- Distances run rearward from the joint with the motor's housing.
- Job: closes the back of a servo motor, carries the shaft's sliding bearing, and gives the encoder and its cover a seat.
- Housing: bore 122, four M6 threads on a 133 circle at -31° (anticlockwise from the rear) and every 90°. Outline 130 square, with M8 bolts and 16 mm washers passing its corners on a 145 circle.
- Bearing 47 outside x 14, front face at -10. A wave washer behind it, 46.6 outside, works at 2.2 high and pushes with 90 N. The ring must slide about 0.1 mm as the motor warms.
- A 14 mm shaft neck passes through.
- O-ring 119 x 1.5 on the spigot, sealing in the housing's bore.
- Winding: 40 to 58 from the axis; its laced heads reach -5 and its sleeved links -3. Between -35° and 25°, 44 to 52 from the axis, its phase leads reach about 0.3.
- Encoder spring: two M3 screws 30 from the axis, at 90° and -90°, feet at 21.
- Cover: 71.8 bore, four M4 on a 90 circle at 45°.
- Load 500 N across the bearing. IP65. 20,000 a year.

There are many bosses and pockets on a plate that can be thin all over, and 20,000 a year pays for a pressure die. A380 fills it well. Only the joint face, spigot, bearing seat and holes are machined.

The plate is 12 mm thick, cored to a 4 mm floor. Pockets in the rim keep its walls even, so it does not sink or turn porous. The hub reaches 10 mm into the motor, level with the bearing's front, with a 4.5 mm wall and four ribs. Its seat is 47.02 mm, loose enough for the ring to slide, and its floor leaves the washer its 2.2 mm.

Spigot and seat are turned in one chucking, so the bearing is true to the housing. Two 9 mm posts lift the encoder spring's feet to 21 mm. A raised ring 3 mm high centres the cover. The M4 holes end blind in their bosses, so no water gets in along the screws. These bosses end at -2.5, only 0.5 mm from the winding's sleeved links, so the links must be tied down flat.

The model, in FreeCAD:

```python
"""Rear shield."""

import math
import FreeCAD as App
import Part
from FreeCAD import Vector

FRAME = 130
FLANGE_T = 14
DRAFT_OUT = 1.5
DRAFT_IN = 3
CAST_R = 1.5
RIB_T = 3  # ribs in the shields
RIB_R = 1.4
LEAD_IN = 0.5
THREADS = {3: (0.5, 2.5, 3.4), 4: (0.7, 3.3, 4.5), 6: (1, 5, 6.6)}
DRILL_POINT = 140
HOUSING_L = 132
HOUSING_END = FLANGE_T + HOUSING_L
SIDE_HALF = 43  # each side is twice this wide; the corners are cut back for the mounting bolts
CORNER_FLAT = 5  # leg of the 45 degree flat in each corner; an M8 washer of 16 passes it
TIE_CIRCLE = 133
TIE_ANGLE = -31
TIE_SEAT_D = 11
TIE_SEAT_DEPTH = 6.5
STATOR_BORE = 122
SPIGOT_L = 6.5  # a land of 3.1 leads, and centres the shield before its O-ring enters
SPIGOT_PLAY = 0.06
SPIGOT_WALL = 3.2
GROOVE_W = 2
GROOVE_DEPTH = 1.2
GROOVE_FROM_FACE = 1
M4_BOSS_D = 9
M4_THREAD = 10
SHIELD_T = 12
SHIELD_CORNER = 1.5
SHIELD_EDGE = 0.8
REAR_BEARING = (20, 47, 14, 28.6)  # 6204
REAR_BEARING_Z = 136
REAR_SEAT_PLAY = 0.02  # the outer ring slides as the motor warms
WAVE = (46.6, 39.2, 0.6, 2.2)  # outside, bore, sheet, working height; 3.9 high when free
REAR_SEAT_FLOOR = REAR_BEARING_Z + REAR_BEARING[2] + WAVE[3] - HOUSING_END
REAR_HUB_D = 56
REAR_HUB_Z = -10
SHIELD_POCKET_Z = 8
LOBE_POCKET = (62, 2.2, 16, 7)  # cores out the rim under the housing: from this radius, outer wall, from a side's middle, round a screw
SHIELD_RIBS = 4
SHIELD_RIB_Z = 1
SHIELD_BOSS_Z = -2.5
SHIELD_HOLE = 22
COVER_PILOT = (2.8, 3)  # a raised ring on the rear face: width, height
COVER_PLAY = 0.4
POST_H = 9  # two posts carry the encoder spring
M3_THREAD = 6
M3_BOSS_D = 7
COVER_D = 78
COVER_WALL = 3.1
EAR_CIRCLE = 90
EAR_ANGLES = (45, 135)
SPRING_CIRCLE = 60
ORIGIN = Vector(0, 0, 0)
AXIS = Vector(0, 0, 1)


def polar(radius, angle):
    return radius * math.cos(math.radians(angle)), radius * math.sin(math.radians(angle))


def turned(point, angle):
    c, s = polar(1, angle)
    return point[0] * c - point[1] * s, point[0] * s + point[1] * c


def lean(height, angle):
    return height * math.tan(math.radians(angle))


TIE_HOLES = [polar(TIE_CIRCLE / 2, TIE_ANGLE + 90 * k) for k in range(4)]
EAR_HOLES = [polar(way * EAR_CIRCLE / 2, angle) for way in (1, -1) for angle in EAR_ANGLES]
SPRING_HOLES = [(0, side * SPRING_CIRCLE / 2) for side in (1, -1)]


def rounded_wire(corners):
    """A closed wire from (point, corner radius)."""
    bends = []
    for k, (p, r) in enumerate(corners):
        if r == 0:
            bends.append((p, None, p))
            continue
        a = (corners[k - 1][0] - p).normalize()
        b = (corners[(k + 1) % len(corners)][0] - p).normalize()
        half = a.getAngle(b) / 2
        reach = r / math.tan(half)
        middle = p + (a + b).normalize() * (r / math.sin(half) - r)
        bends.append((p + a * reach, middle, p + b * reach))
    edges = []
    for k, (first, middle, last) in enumerate(bends):
        edges.append(Part.LineSegment(bends[k - 1][2], first).toShape())
        if middle is not None:
            edges.append(Part.Arc(first, middle, last).toShape())
    return Part.Wire(edges)


def drafted(points, z, height, draft, corner=0):
    """A drafted block on a counterclockwise outline; a positive draft narrows it upward."""
    def outline(level, inset):
        corners = []
        for k, (x, y) in enumerate(points):
            before, after = points[k - 1], points[(k + 1) % len(points)]
            a = Vector(x - before[0], y - before[1], 0).normalize()
            b = Vector(after[0] - x, after[1] - y, 0).normalize()
            shift = inset / (1 + a.dot(b))
            p = Vector(x - (a.y + b.y) * shift, y + (a.x + b.x) * shift, level)
            turn = a.x * b.y - a.y * b.x
            corners.append((p, corner - math.copysign(1, turn) * inset if corner else 0))
        return rounded_wire(corners)

    return Part.makeLoft([outline(z, 0), outline(z + height, lean(height, draft))], True, True)


def half_section(points):
    """A section to revolve, from (radius, z) or (radius, z, corner radius)."""
    return Part.Face(rounded_wire([(Vector(p[0], 0, p[1]), p[2] if len(p) == 3 else 0) for p in points]))


def drill_depth(size, depth):
    return depth + 3 * THREADS[size][0]


def tapped_hole(size, depth):
    """A blind tapped hole from z = 0 downward, with the tap drill's run-on and point."""
    core, floor = THREADS[size][1] / 2, drill_depth(size, depth)
    section = half_section([(0, 0), (size / 2, 0), (size / 2, -depth), (core, -depth), (core, -floor), (0, -floor - lean(core, 90 - DRILL_POINT / 2))])
    return section.revolve(ORIGIN, AXIS, 360)


def spigot(bore, face, way):
    """A shield's spigot with its O-ring groove, from the joint face to the tip."""
    r = (bore - SPIGOT_PLAY) / 2
    steps = [(r, 0), (r, GROOVE_FROM_FACE), (r - GROOVE_DEPTH, GROOVE_FROM_FACE), (r - GROOVE_DEPTH, GROOVE_FROM_FACE + GROOVE_W),
             (r, GROOVE_FROM_FACE + GROOVE_W), (r, SPIGOT_L - 0.4), (r - 0.4, SPIGOT_L)]
    return [(radius, face + way * z) for radius, z in steps]


def rib_roots(shape, casting, ribs):
    """The edges where ribs and bosses meet the casting."""
    roots = []
    for edge in shape.Edges:
        middle = Part.Vertex(edge.valueAt((edge.FirstParameter + edge.LastParameter) / 2))
        if all(middle.distToShape(part)[0] < 0.001 for part in (casting, ribs)):
            roots.append(edge)
    return roots


def frame_outline():
    """The body's section: a square with its corners cut back."""
    top, points = FRAME / 2, []
    for side in range(4):
        quarter = [(SIDE_HALF + CORNER_FLAT, -SIDE_HALF), (top, -SIDE_HALF), (top, SIDE_HALF), (SIDE_HALF + CORNER_FLAT, SIDE_HALF)]
        points += [turned(p, 90 * side) for p in quarter]
    return points


def shield_pocket():
    """The cored room inside the rear shield, from the spigot's tip to the hub's end."""
    outer = STATOR_BORE / 2 - SPIGOT_WALL
    return [(outer, -SPIGOT_L), (outer - lean(SPIGOT_L + SHIELD_POCKET_Z, DRAFT_IN), SHIELD_POCKET_Z, CAST_R),
            (REAR_HUB_D / 2 + lean(SHIELD_POCKET_Z - REAR_HUB_Z, DRAFT_IN), SHIELD_POCKET_Z, CAST_R), (REAR_HUB_D / 2, REAR_HUB_Z)]


def shield_bore():
    seat = (REAR_BEARING[1] + REAR_SEAT_PLAY) / 2
    return [(seat + LEAD_IN, REAR_HUB_Z), (seat, REAR_HUB_Z + LEAD_IN), (seat, REAR_SEAT_FLOOR), (SHIELD_HOLE / 2, REAR_SEAT_FLOOR), (SHIELD_HOLE / 2, SHIELD_T)]


def cover_pilot():
    """The raised ring on the rear face, from its inside to its outside."""
    width, high = COVER_PILOT
    outer, slope = COVER_D / 2 - COVER_WALL - COVER_PLAY / 2, lean(high, DRAFT_IN)
    return [(outer - width, SHIELD_T, 0.8), (outer - width + slope, SHIELD_T + high, 0.5), (outer - slope, SHIELD_T + high, 0.8), (outer, SHIELD_T)]


def spring_posts():
    return [Part.makeCone(M3_BOSS_D / 2 + lean(POST_H, DRAFT_IN), M3_BOSS_D / 2, POST_H, Vector(x, y, SHIELD_T)) for x, y in SPRING_HOLES]


def shield_ribs():
    """Ribs, and bosses for the cover's screws."""
    start, end = REAR_HUB_D / 2, (STATOR_BORE - SPIGOT_WALL) / 2
    rib = drafted([(start, -RIB_T / 2), (end, -RIB_T / 2), (end, RIB_T / 2), (start, RIB_T / 2)],
                  SHIELD_RIB_Z, SHIELD_POCKET_Z - SHIELD_RIB_Z + 1, -DRAFT_IN)
    ribs = [rib.rotated(ORIGIN, AXIS, 45 + k * 360 / SHIELD_RIBS) for k in range(SHIELD_RIBS)]
    high = SHIELD_POCKET_Z - SHIELD_BOSS_Z + 1
    bosses = [Part.makeCone(M4_BOSS_D / 2, M4_BOSS_D / 2 + lean(high, DRAFT_IN), high, Vector(x, y, SHIELD_BOSS_Z)) for x, y in EAR_HOLES]
    return ribs[0].multiFuse(ribs[1:] + bosses).removeSplitter()


def lobe_pocket(low, high):
    """One pocket in the side at +x, from y = low to y = high."""
    start, wall = LOBE_POCKET[:2]
    corner = 1.2
    reach = start + corner
    x, bottom, top = FRAME / 2 - wall - corner, low + corner, high - corner

    def outline(z, r):
        first = Vector(math.sqrt(reach ** 2 - bottom ** 2), bottom, z)
        last = Vector(math.sqrt(reach ** 2 - top ** 2), top, z)
        down, right, up = Vector(0, -1, 0), Vector(1, 0, 0), Vector(0, 1, 0)
        bends = [(first, Vector(-first.x, -first.y, 0).normalize(), down),
                 (Vector(x, bottom, z), down, right),
                 (Vector(x, top, z), right, up),
                 (last, up, Vector(-last.x, -last.y, 0).normalize())]
        arcs = [(c + a * r, c + (a + b).normalize() * r, c + b * r) for c, a, b in bends]
        edges = []
        for k, arc in enumerate(arcs):
            edges.append(Part.Arc(*arc).toShape())
            if k < 3:
                edges.append(Part.LineSegment(arc[2], arcs[k + 1][0]).toShape())
        p, q = arcs[3][2], arcs[0][0]
        middle = Vector(p.x + q.x, p.y + q.y, 0).normalize() * (reach - r) + Vector(0, 0, z)
        edges.append(Part.Arc(p, middle, q).toShape())
        return Part.Wire(edges)

    pocket = Part.makeLoft([outline(-1, corner), outline(SHIELD_POCKET_Z, corner - lean(SHIELD_POCKET_Z + 1, DRAFT_IN))], True, True)
    return pocket.makeFillet(0.6, [e for e in pocket.Edges if e.BoundBox.ZMin > SHIELD_POCKET_Z - 0.01])


def lobe_pockets():
    """Two in each side of the joint face, which keep the rim's walls even."""
    start, wall, middle, boss = LOBE_POCKET
    pair = [lobe_pocket(TIE_HOLES[0][1] + boss, -middle), lobe_pocket(middle, SIDE_HALF - wall)]
    return [pocket.rotated(ORIGIN, AXIS, 90 * k) for k in range(4) for pocket in pair]


def shield_plate():
    plate = drafted(frame_outline(), 0, SHIELD_T, DRAFT_OUT, SHIELD_CORNER)
    return plate.makeFillet(SHIELD_EDGE, [e for e in plate.Edges if e.BoundBox.ZMin > SHIELD_T - 0.01])


plate = shield_plate().cut(Part.makeCylinder(STATOR_BORE / 2 - 2, SHIELD_T))
section = half_section([*spigot(STATOR_BORE, 0, -1), *shield_pocket(), *shield_bore(), *cover_pilot(), (STATOR_BORE / 2, SHIELD_T)])
casting = plate.fuse(section.revolve(ORIGIN, AXIS, 360)).removeSplitter()

ribs = shield_ribs()
shield = casting.fuse(ribs).removeSplitter()
shield = shield.makeFillet(RIB_R, rib_roots(shield, casting, ribs))
shield = shield.multiFuse(spring_posts()).removeSplitter()
shield = shield.cut(lobe_pockets())

holes = []
for x, y in TIE_HOLES:
    holes.append(Part.makeCylinder(THREADS[6][2] / 2, SHIELD_T, Vector(x, y, 0)))
    holes.append(Part.makeCylinder(TIE_SEAT_D / 2, TIE_SEAT_DEPTH, Vector(x, y, SHIELD_T - TIE_SEAT_DEPTH)))
for x, y in EAR_HOLES:
    holes.append(tapped_hole(4, M4_THREAD).translated(Vector(x, y, SHIELD_T)))
for x, y in SPRING_HOLES:
    holes.append(tapped_hole(3, M3_THREAD).translated(Vector(x, y, SHIELD_T + POST_H)))
shield = shield.cut(holes).removeSplitter()

result = shield
Part.show(result)
```
